On each side of a small tracked robot an outer plate carries the ends of the track's axles. Five of these parts hold that plate parallel to the body wall.
- Wall to plate, face to face: 112 mm.
- At the wall, an M6 stud stands 13 mm out of the face.
- At the plate, an M6 screw comes through and enters 12 mm.
- The five share up to 180 N across their length, so about 36 N each.
- Some also act as a stop for a sprung arm, which strikes them from the side between 103 and 111 mm from the wall, with up to 370 N. It must meet the same surface whichever way the part is turned.
- Nothing may reach more than 10 mm from the axis, or it meets a pulley.
- They are tightened on the stud from outside, before the plate goes on.
- Outdoors, wet. 2,000 a year.

Held at both ends, each spacer bends with about 36 N × 56 mm = 2 N m. The sprung arm's 370 N lands only 5 mm from the plate and adds about 1.7 N m. A 12 mm round bar with a 6 mm thread in its end sees 23 MPa from both, so 6061-T6 aluminium is ample and the 12 mm leaves 4 mm free towards the pulley. It is turned from bar and faced to 112 mm, because the faces set the plate parallel.

Both ends get an M6 thread 15 mm deep, which takes the 13 mm stud and the 12 mm of screw without bottoming. Round bar gives the sprung arm the same surface at any angle. A hexagon would not.

To tighten it I mill two flats, 10 mm apart, from 22 to 34 mm. There they lie in solid metal beyond the tip of the tap drill, which ends at about 19.5 mm, and far from the place where the arm strikes.

The model, in build123d:

```python
"""Spacer."""

from math import radians, tan
from build123d import *

CUT = Mode.SUBTRACT
EDGE = 0.5  # lead-in chamfer
PITCH = {3: 0.5, 4: 0.7, 5: 0.8, 6: 1, 8: 1.25}


def grid(xs, ys):
    return [(x, y) for x in xs for y in ys]


def both(size, centre=0):
    return centre - size, centre + size


BODY_Y = 137
PLATE_Y = 249
SPACER = [(12, PLATE_Y - BODY_Y)]
SPACER_TAP, SPACER_FLATS, SPACER_GRIP = 15, 10, (22, 34)


def outline(points, plane=Plane.XY):
    """A sketch through (x, y) or (x, y, corner radius)."""
    with BuildSketch(plane) as sketch:
        turn = sum(a[0] * b[1] - a[1] * b[0] for a, b in zip(points, points[1:] + points[:1]))
        Polygon(*[p[:2] for p in (points if turn > 0 else points[::-1])], align=None)
        for p in points:
            if len(p) == 3:
                fillet(sketch.vertices().sort_by_distance((p[0], p[1], 0))[0], p[2])
    return sketch.sketch


def length(steps):
    return sum(step[1] for step in steps)


def contour(steps, inside=False, start=0):
    """(radius, z) along a stepped shaft or bore, with a lead-in on each edge."""
    points, z, way = [], start, -1 if inside else 1
    for k, (d, long, *cone) in enumerate(steps):
        r = d / 2
        first, last = (not 0 <= n < len(steps) or way * (d - steps[n][0]) > 2 * EDGE for n in (k - 1, k + 1))
        rise, run = (2 * EDGE, cone[0]) if cone else (EDGE, EDGE)
        points += [(r - way * rise, z), (r, z + run)] if first else [(r, z)]
        z += long
        points += [(r, z - EDGE), (r - way * EDGE, z)] if last else [(r, z)]
    return points


def spun(points, mode=Mode.ADD):
    """Revolves a line of (radius, z) about z."""
    closed = [(0, points[0][1])] * bool(points[0][0]) + points + [(0, points[-1][1])] * bool(points[-1][0])
    revolve(outline(closed, Plane.XZ), Axis.Z, mode=mode)


def pads(width, height, start, end, at=((0, 0),), plane=Plane.XY, radius=0, mode=Mode.ADD):
    with BuildSketch(plane.offset(start)) as sketch, Locations(*at):
        RectangleRounded(width, height, radius) if radius else Rectangle(width, height)
    extrude(sketch.sketch, end - start, mode=mode)


def flats(across, start, end):
    pads(2 * across, across, start, end, grid((0,), both(across)), mode=CUT)


def drilled_depth(size, depth):
    return depth + 3 * PITCH[size]


def tapped(size, depth, mouth, way):
    """A blind tapped hole, with the tap drill's run-on and point."""
    core, floor = (size - PITCH[size]) / 2, drilled_depth(size, depth)
    with BuildPart() as tool:
        spun([(size / 2, 0), (size / 2, depth), (core, depth), (core, floor), (0, floor + core * tan(radians(31)))])
    add(Plane(mouth, z_dir=way) * tool.part, mode=CUT)


with BuildPart() as spacer:
    spun(contour(SPACER))
    flats(SPACER_FLATS, *SPACER_GRIP)
    tapped(6, SPACER_TAP, (0, 0, 0), (0, 0, 1))
    tapped(6, SPACER_TAP, (0, 0, length(SPACER)), (0, 0, -1))

result = spacer.part
```
